A toy robot's head hangs face down under a hinged roof until the robot stands. This part is its rear half, which joins the head to the roof.

Requirements, measured from the axis of the roof's screw boss and from that boss's end face:
- The boss takes one 2.2 × 6.5 mm tapping screw with a 4.2 mm head. A second boss, level with it and 11 mm further back, has a 2.2 mm hole 6.7 mm deep.
- The face half is cemented on at a plane 8.5 mm below the bosses. Its outline runs from 24 mm behind the screw to 10.5 mm ahead, and is 22.8 mm wide. Two lips on it reach 1.5 mm into this part, 8.3 to 9.75 mm from the centre.
- The head must not turn, and must stand a 90 N pull.
- Indoor use by children from three; 100,000 a year.

One screw holds the head, so something else must stop it turning. A 2 mm peg, 2.5 mm long, enters the second boss 11 mm away and does that without another screw.

The part is an ABS moulding: a shallow shell 8.5 mm deep with 1.5 mm sides, which thin to 1.1 mm at the rounded edge, and a 2.2 mm end wall, open towards the face. It draws straight off a two-plate mould. The inside has 4° of draft, and the outer edge rounds over by 1.9 mm for small hands.

The screw goes in from inside before the face is cemented on, so its head is hidden and a child cannot reach it. It passes a 2.4 mm hole and bears on the 2.2 mm end wall. A 90 N pull shears that wall round the screw's head at 90 / (π × 4.2 × 2.2) = 3.1 MPa, far below what ABS takes. Bending is worse, and sets the thickness. The wall reaches about 9.4 mm from the screw's axis to the sides. As a round plate held at the screw's head it sees 1.03 × 90 / 2.2² = 19 MPa if the sides hold its rim stiffly, and 1.61 × 90 / 2.2² = 30 MPa if they let it tilt. ABS yields at about 40 MPa. An end wall as thin as the sides, 1.5 mm, would see 41 to 64 MPa and miss the 90 N pull. The extra 0.7 mm lies on the inside, and still leaves 4.3 mm of the screw in the boss.

The part in CadQuery (millimetres):

```python
"""Head back. x points ahead and z up to the roof; the screw's axis is at x = 79, y = 0, and the bosses' end faces are at z = 70.5."""

import math
import cadquery as cq

WALL = 1.5
END_WALL = 2.2  # bends round the screw's head when the head is pulled
CLEAR_D = 2.4
LEAD_IN = 0.3  # chamfer of the peg's tip
HEAD_PLAN = [(55, 5, 1), (63, 5), (65, 9), (70, 11.4, 2), (84, 11.4, 3), (89.5, 6, 2)]
HEAD_Z, HEAD_TOP, HEAD_SCREW, HEAD_PEG = 62, 70.5, (79, 0), (68, 0)


def flipped(corners):
    return [(c[0], -c[1], *c[2:]) for c in reversed(corners)]


def whole(half):
    """An outline that is symmetric about the centre line, from its left half."""
    return half + flipped(half)


def outline(corners, z, inset=0, least=0.25):
    """The closed wire at height z through clockwise corners (x, y) or (x, y, radius), moved inward by inset; only outer corners are rounded."""
    points = [cq.Vector(c[0], c[1], z) for c in corners]
    bends = []
    for k, (corner, p) in enumerate(zip(corners, points)):
        a = (p - points[k - 1]).normalized()
        b = (points[(k + 1) % len(points)] - p).normalized()
        p = p + cq.Vector(a.y + b.y, -a.x - b.x, 0) * (inset / (1 + a.dot(b)))
        if len(corner) > 2:
            turn = a.getAngle(b)
            r = max(corner[2] - inset, least)
            run = r * math.tan(turn / 2)
            middle = p + (b - a).normalized() * (r / math.cos(turn / 2) - r)
            bends.append([p - a * run, middle, p + b * run])
        else:
            bends.append([p])
    edges = []
    for bend, following in zip(bends, bends[1:] + bends[:1]):
        if len(bend) > 1:
            edges.append(cq.Edge.makeThreePointArc(*bend))
        edges.append(cq.Edge.makeLine(bend[-1], following[0]))
    return cq.Wire.assembleEdges(edges)


def cushion(corners, base, top, edge):
    """An outline raised from base to top with an edge that rounds over by edge."""
    first, last = math.radians(4), math.radians(76)
    wires = []
    for angle in (4, 22, 40, 58, 76):
        t = math.radians(angle)
        rise = (math.sin(t) - math.sin(first)) / (math.sin(last) - math.sin(first))
        inset = edge * (math.cos(first) - math.cos(t)) / 0.75
        wires.append(outline(corners, base + rise * (top - base), inset))
    return cq.Workplane(obj=cq.Solid.makeLoft(wires))


def pocket(corners, h0, h1, inset, draft):
    """The tool for a pocket that narrows from h0 to h1 by its draft."""
    shrink = (h1 - h0) * math.tan(math.radians(draft))
    wires = [
        outline(corners, h0, inset, 0.25 + shrink),
        outline(corners, h1, inset + shrink, 0.25),
    ]
    return cq.Workplane(obj=cq.Solid.makeLoft(wires, True))


peg = (
    cq.Workplane("XY", origin=(*HEAD_PEG, HEAD_TOP))
    .circle(2 / 2)
    .extrude(2.5)
    .faces(">Z")
    .chamfer(LEAD_IN)
)
screw_hole = (
    cq.Workplane("XY", origin=(*HEAD_SCREW, HEAD_Z))
    .circle(CLEAR_D / 2)
    .extrude(HEAD_TOP - HEAD_Z)
)

head = (
    cushion(whole(HEAD_PLAN), HEAD_Z, HEAD_TOP, 1.9)
    .cut(pocket(whole(HEAD_PLAN), HEAD_Z, HEAD_TOP - END_WALL, inset=WALL, draft=4))
    .union(peg)
    .cut(screw_hole)
)

result = head
```
